A bulkhead is wanted near the rear of a drone's pod, between the fuel cell bay and the socket of the tail boom. Taking the boom's axis as datum, the pod's inside there is an egg shape about 102 mm wide, reaching 79 above and 92 below and narrowing toward the rear; a connector 42 wide and 18 high passes through with its base 21 below the axis, two M4 bolts that tie the tail to the wing clamp the bulkhead at 26 to each side and 18 above between 8 mm tubes and the socket's floor, and a 140 g converter with heat sink hangs on two M4 screws at 24 to each side and 51 below. Some of the cell's warm exhaust must pass to outlets above and below the boom; we build 40 a year.

Everything here is a hole in a flat plate, so I cut it by laser from 6 mm birch plywood and seal it. Plywood bonds well to the shell around it, but it is too soft to be clamped bare under the tie bolts.

The edge is cut square while the pod narrows aft, so the outline follows the section at the rear face. Otherwise the plate would jam before it reached its place.

The connector's window has 0.1 mm of play all round, which locates it for bonding. The tie bolts get 16.2 mm holes, into which aluminium bushes 16 x 4.3 x 6 mm are bonded with epoxy, flush with both faces. Plain 4.5 mm holes would leave the 8 mm tubes only 34 mm² of wood to bear on. Tightened to just 1 N m, an M4 bolt pulls about 1250 N, which is 36 MPa where birch bears about 7 across the grain: the wood would crush and the bolts that hold the tail work slack. The bushes carry this force from the tubes to the socket's floor, past the wood. The converter's holes are 4.4 mm. For the exhaust I open 30 x 23 mm above the connector and 46 x 18 mm below, both with rounded corners. Nearly 13 mm of wood remains between the lower opening and the converter's holes.

CAD program (CadQuery, mm):

```python
"""Boom frame. The plate's x runs toward the right wing, y up from the ground and z aft from the front face; the boom's axis is at y = 291.
The pod's functions and the constants named X, Y and Z have x aft, y toward the right wing and z up."""

import math
import cadquery as cq

WING_Z = 340  # wing plane, tilt axis and flap axis
TRIM = 0.09  # twice the gap between the plate's edge and the shell
POD = [(-857, 0, 244, 244, 244), (-850, 13, 228, 251, 244), (-830, 31, 204, 262, 244), (-790, 52, 184, 283, 244),
       (-730, 71, 171, 310, 244), (-640, 84, 164, 346, 244), (-530, 89, 161, 375, 244), (-400, 91, 160, 388, 244),
       (-250, 91, 160, 389, 244), (-100, 88, 160, 390, 244), (30, 80, 161, 395, 244), (130, 70, 162, 390, 248),
       (200, 59, 171, 381, 262), (260, 50, 209, 368, 279), (322, 42, 249, 352, 291)]
NOSE_X = POD[0][0]
EGG = (0.25, 0.12)  # how the section narrows toward its ridge
POD_WALL = 1.5
FRAME_T = 6
BOOM_FRAME_X = 238
CONVERTER_SCREW = (24, 240)
SLED_DROP = 21  # the connector's base lies so far under the boom's axis
CONNECTOR = (42, 18)
CARRIER_Y = 22
CARRIER_T = 8
CARRIER_BOLT_Z = -23
TIE_BOLT_Z = -31
TIE_BUSH_D = 16  # aluminium bushes, bonded in flush, keep the tie bolts' force off the wood
BOOM_Z = 291
SLED_TOP = BOOM_Z - SLED_DROP
SIDES = (1, -1)


def patch(x0, x1, y0, y1, radius=0):
    """A rectangular block by its edges, as thick as the frame."""
    block = cq.Workplane("XY").box(x1 - x0, y1 - y0, FRAME_T, centered=(True, True, False))
    if radius:
        block = block.edges("|Z").fillet(radius)
    return block.translate(((x0 + x1) / 2, (y0 + y1) / 2, 0))


def through(rows, x):
    """The row at x, on curves that pass through the given rows and never overshoot them."""
    rates = [[(v - u) / (b[0] - a[0]) for u, v in zip(a, b)] for a, b in zip(rows, rows[1:])]
    slopes = [rates[0], *([2 * p * q / (p + q) if p * q > 0 else 0 for p, q in zip(a, b)] for a, b in zip(rates, rates[1:])), rates[-1]]
    k = min(max(sum(r[0] <= x for r in rows) - 1, 0), len(rows) - 2)
    h = rows[k + 1][0] - rows[k][0]
    t = (x - rows[k][0]) / h
    return [(1 + 2 * t) * (1 - t) ** 2 * a + t * (1 - t) ** 2 * h * p + t * t * (3 - 2 * t) * b + t * t * (t - 1) * h * q
            for a, b, p, q in zip(rows[k], rows[k + 1], slopes[k], slopes[k + 1])]


def pod_row(x):
    return through([(math.sqrt(r[0] - NOSE_X), *r[1:]) for r in POD], math.sqrt(max(x - NOSE_X, 0)))[1:]


def pod_skin(x, turn):
    """A point of the pod's outside; turn is 0 on the widest line and a quarter turn on the ridge."""
    half, belly, top, widest = pod_row(x)
    s = math.sin(turn)
    return cq.Vector(x, half * math.cos(turn) * (1 - EGG[0] * s ** 3 - EGG[1] * s * s), widest + s * ((top - belly) / 2 + ((top + belly) / 2 - widest) * s))


def pod_point(x, turn, inset):
    """The point at x that lies inset under the skin, as (y, z)."""
    at = x
    for _ in range(8):
        inward = (pod_skin(at + 0.02, turn) - pod_skin(at - 0.02, turn)).cross(pod_skin(at, turn + 0.01) - pod_skin(at, turn - 0.01)).normalized()
        point = pod_skin(at, turn) + inward * inset
        at += x - point.x
    return point.y, point.z


def frame_outline(x, gap):
    """Points of what fits the pod between x and the frame's other face, as (y, z)."""
    return [pod_point(x + FRAME_T, math.radians(90 + 15 * k), POD_WALL + gap) for k in range(24)]


CARRIER_BOLTS = [(s * (CARRIER_Y + CARRIER_T / 2), WING_Z + CARRIER_BOLT_Z) for s in SIDES]
TIE_BOLTS = [(y, WING_Z + TIE_BOLT_Z) for y, _ in CARRIER_BOLTS]

outline = frame_outline(BOOM_FRAME_X, TRIM / 2)
connector_window = patch(-CONNECTOR[0] / 2 - 0.1, CONNECTOR[0] / 2 + 0.1, SLED_TOP - 0.1, SLED_TOP + CONNECTOR[1] + 0.1)

plate = (
    cq.Workplane("XY")
    .spline(outline, periodic=True, parameters=list(range(len(outline) + 1)), makeWire=True)
    .extrude(FRAME_T)
    .cut(connector_window)
    .cut(patch(-15, 15, 333, 356, 8))
    .cut(patch(-23, 23, 209, 227, 8.5))
    .pushPoints(TIE_BOLTS)
    .circle((TIE_BUSH_D + 0.2) / 2)
    .extrude(FRAME_T, combine="cut")
    .pushPoints([(s * CONVERTER_SCREW[0], CONVERTER_SCREW[1]) for s in SIDES])
    .circle(4.4 / 2)
    .extrude(FRAME_T, combine="cut")
)

result = plate
```
